A servo motor with a 60 mm square flange, a 50 mm pilot and four M4 screws on a 70 mm circle, on its diagonals, has to be held in line with a gearbox input. Taking the motor's face as z = 0, the gearbox's sealed bearing block begins at z = 22 with a 43.98 mm spigot that reaches 4 mm down and M4 threads at (±25, ±16.5), while the block's own M4 screws at (±25, ±9.5) must stay within reach of a key once this piece is on. Between them a shaft clamp turns at z = 7.5 to 17.5, sweeping 42 mm across its screw head; turned to where it is tightened, that screw lies parallel to y at x = -14 and z = 12.5, with its head towards -y and seated at y = -8, and it is tightened with the motor in place. The piece carries 8 N m of peak reaction torque, and 1,200 are made a year.

Alignment decides the process: the motor's 50 mm pilot bore and the 44 mm bore for the block's spigot are cut in one set-up, in 60 mm square 6061-T6 bar. The piece is then anodised.

The 44 mm bore runs right through and leaves 1 mm round the turning clamp screw. The pilot bore is 4.5 mm deep. Four M4 threads, 12 mm deep, take the motor.

The adapter's own screws are sunk 9 mm from the motor side, so the flange sits flat over them. Beside them, four plain 4.5 mm holes pass a key to the block's screws. These can be reached only with the motor off. An 8 mm hole in the side, 14 mm off centre and 12.5 mm above the motor face, lines up with the clamp screw, so that one can be tightened with the motor on. This hole stays open, which is acceptable because the bearings above are sealed.

CAD program (CadQuery, mm):

```python
"""Motor adapter."""

import math
import cadquery as cq

EDGE = 0.3  # broken edges and the mouths of holes
DRILL_POINT = 140
PITCH = {2.5: 0.45, 3: 0.5, 4: 0.7}  # ISO metric coarse threads
CLEARANCE = {2.5: 2.7, 3: 3.4, 4: 4.5}
COUNTERBORE = {3: 6, 4: 7.5}
RUN_OUT = 2.5  # pitches of drilled hole beyond a thread
BLOCK, BLOCK_CORNER = 60, 4
ADAPTER_H = 22
SEAM = 0.2  # broken edges where the blocks meet
ACCESS_D, CLAMP_OFFSET, ACCESS_Z = 8, 14, 12.5  # key hole for the clamp screw
CAVITY_D = 44
BLOCK_M = 4
BLOCK_SCREW_X = 25
BLOCK_SCREW_Y = 9.5
ADAPTER_SCREW_Y = 16.5
ADAPTER_SCREW_SUNK = 9
MOTOR_PILOT_D, MOTOR_PILOT_H = 50, 4.5  # the usual 60 mm flange of 400 W servos
MOTOR_CIRCLE, MOTOR_M, MOTOR_THREAD_DEPTH = 70, 4, 12
CLAMP_SEAT = 8


def polar(radius, angle):
    return radius * math.cos(math.radians(angle)), radius * math.sin(math.radians(angle))


BLOCK_HOLES, ADAPTER_HOLES = ([(sx * BLOCK_SCREW_X, sy * y) for sx, sy in ((1, 1), (1, -1), (-1, -1), (-1, 1))] for y in (BLOCK_SCREW_Y, ADAPTER_SCREW_Y))
MOTOR_HOLES = [polar(MOTOR_CIRCLE / 2, 45 + 90 * k) for k in range(4)]


def point_length(d):
    return d / 2 / math.tan(math.radians(DRILL_POINT / 2))


def drill_depth(m, thread_depth):
    return thread_depth + RUN_OUT * PITCH[m]


def tapped_hole(m, depth, mouth=EDGE):
    """The space of a tapped blind hole that ends in the drill's point, up from the origin."""
    drill = m - PITCH[m]
    bottom = drill_depth(m, depth)
    return (
        cq.Workplane("XZ")
        .polyline([
            (0, 0),
            (m / 2 + mouth, 0),
            (m / 2, mouth),
            (m / 2, depth),
            (drill / 2, depth),
            (drill / 2, bottom),
            (0, bottom + point_length(drill)),
        ])
        .close()
        .revolve(360, (0, 0, 0), (0, 1, 0))
        .val()
    )


adapter = (
    cq.Workplane("XY")
    .box(BLOCK, BLOCK, ADAPTER_H, centered=(True, True, False))
    .edges("|Z").fillet(BLOCK_CORNER)
    .faces(">Z").edges().chamfer(SEAM)
    .faces("<Z").edges().chamfer(EDGE)
)

# cavity and motor pilot
adapter = (
    adapter
    .faces(">Z").workplane(origin=(0, 0, ADAPTER_H))
    .cskHole(CAVITY_D, CAVITY_D + 2 * EDGE, 90)
    .faces("<Z").workplane(origin=(0, 0, 0))
    .circle(MOTOR_PILOT_D / 2).cutBlind(-MOTOR_PILOT_H)
    .faces("<Z").edges(cq.selectors.RadiusNthSelector(-1)).chamfer(EDGE)
)

# motor screws
motor_thread = tapped_hole(MOTOR_M, MOTOR_THREAD_DEPTH)
adapter = adapter.cut(
    cq.Workplane("XY").pushPoints(MOTOR_HOLES).eachpoint(lambda loc: motor_thread.moved(loc))
)

# adapter screws, with sunk heads
adapter = (
    adapter
    .faces("<Z").workplane(origin=(0, 0, 0))
    .pushPoints(ADAPTER_HOLES)
    .cskHole(COUNTERBORE[BLOCK_M], COUNTERBORE[BLOCK_M] + 2 * SEAM, 90, depth=ADAPTER_SCREW_SUNK)
    .faces("<Z").workplane(origin=(0, 0, 0))
    .pushPoints(ADAPTER_HOLES)
    .hole(CLEARANCE[BLOCK_M])
)

# a key reaches the block screws here, to set the backlash
adapter = (
    adapter
    .faces("<Z").workplane(origin=(0, 0, 0))
    .pushPoints(BLOCK_HOLES)
    .cskHole(CLEARANCE[BLOCK_M], CLEARANCE[BLOCK_M] + 2 * SEAM, 90)
)

# key hole for the clamp screw
adapter = (
    adapter
    .faces("<Y").workplane(origin=(-CLAMP_OFFSET, -BLOCK / 2, ACCESS_Z))
    .cskHole(ACCESS_D, ACCESS_D + 2 * EDGE, 90, depth=BLOCK / 2 - CLAMP_SEAT)
)

result = adapter
```
